The core of a transformer stands on two pads, each on a steel base channel. Each half of the core is earthed at one point elsewhere, so the pads must insulate it. Heights are from the channel's top; other positions are from the pad's middle.

- The channel is 120 mm wide, and strong only over its flanges, along its two edges.
- The core's underside is 45 mm up. It has two stacks, each from 15 to 152 mm out along the channel.
- Below the gap between the stacks runs a steel strip, 55 mm wide and 5 mm thick, across the channel. It must rest 15 mm up.
- Glass bands, 1 mm thick, pass under the core. One covers the pad's outermost 15 mm along one edge, the other 5 mm along the opposite edge. They must carry no weight. The second pad has these edges swapped.
- Each pad carries half of a 980 kg core, 4.8 kN.
- Dry room, 40 °C air, 600 a year.

An insulating block under steady load suggests glass polyester laminate, GPO-3. It is sawn from bar to 120 × 302 × 45, and the recesses are milled.

At the full 120 mm width, the pad reaches both flanges of the channel and carries the core's weight to them. A notch across the middle, 58 wide with its floor 15 mm up, seats the steel strip with 1.5 mm of play on each side. The core stands on the lands either side of the notch, so the thin floor carries only the strip.

Along both long edges the top is cut down by 3 mm over a width of 18. The bands are 1 mm thick and reach in by 15 at most, so they hang free and the core sits on the pad alone. Only one edge needs the full 18, but equal edges let one pad fit both channels, either way round.

What remains touches the core on about 20,500 mm², and 4,800 N gives 0.23 MPa.

The part in OpenSCAD (millimetres):

```openscad
// Foot pad. Carries both stacks of the core on a base channel, over both its flanges; the steel strip lies in its notch.
// z = 0 is the channel's top; CENTRE_Z0 and WINDOW_Z0 are heights from the floor, which lies BASE_H lower.

$fn = 96;

BASE_W = 120;
BASE_H = 45;
CENTRE_Z0 = 65;
CENTRE_FOOT_W = 55;
CENTRE_FOOT_T = 5;
LIMB_W = 115;
STACK_T = 137;
CORE_DUCT = 30;
WINDOW_Z0 = 205;
CORE_Z0 = WINDOW_Z0 - LIMB_W;
CORE_Y = CORE_DUCT / 2 + STACK_T;
FOOT_PAD_W = BASE_W;
FOOT_PAD_L = 2 * CORE_Y - 2;
FOOT_PAD_H = CORE_Z0 - BASE_H;
NOTCH_W = CENTRE_FOOT_W + 3;
NOTCH_FLOOR = CENTRE_Z0 - CENTRE_FOOT_T - BASE_H;
REBATE_W = 18;  // the rebates clear the glass bands under the core
REBATE_H = 3;
eps = 0.01;

module notch() {
    translate([-FOOT_PAD_W / 2 - eps, -NOTCH_W / 2, NOTCH_FLOOR])
        cube([FOOT_PAD_W + 2 * eps, NOTCH_W, FOOT_PAD_H]);
}

module rebate() {
    translate([FOOT_PAD_W / 2 - REBATE_W, -FOOT_PAD_L / 2 - eps, FOOT_PAD_H - REBATE_H])
        cube([REBATE_W + eps, FOOT_PAD_L + 2 * eps, REBATE_H + eps]);
}

module pad() {
    difference() {
        translate([-FOOT_PAD_W / 2, -FOOT_PAD_L / 2, 0])
            cube([FOOT_PAD_W, FOOT_PAD_L, FOOT_PAD_H]);
        notch();
        rebate();
        mirror([1, 0, 0]) rebate();
    }
}

pad();
```
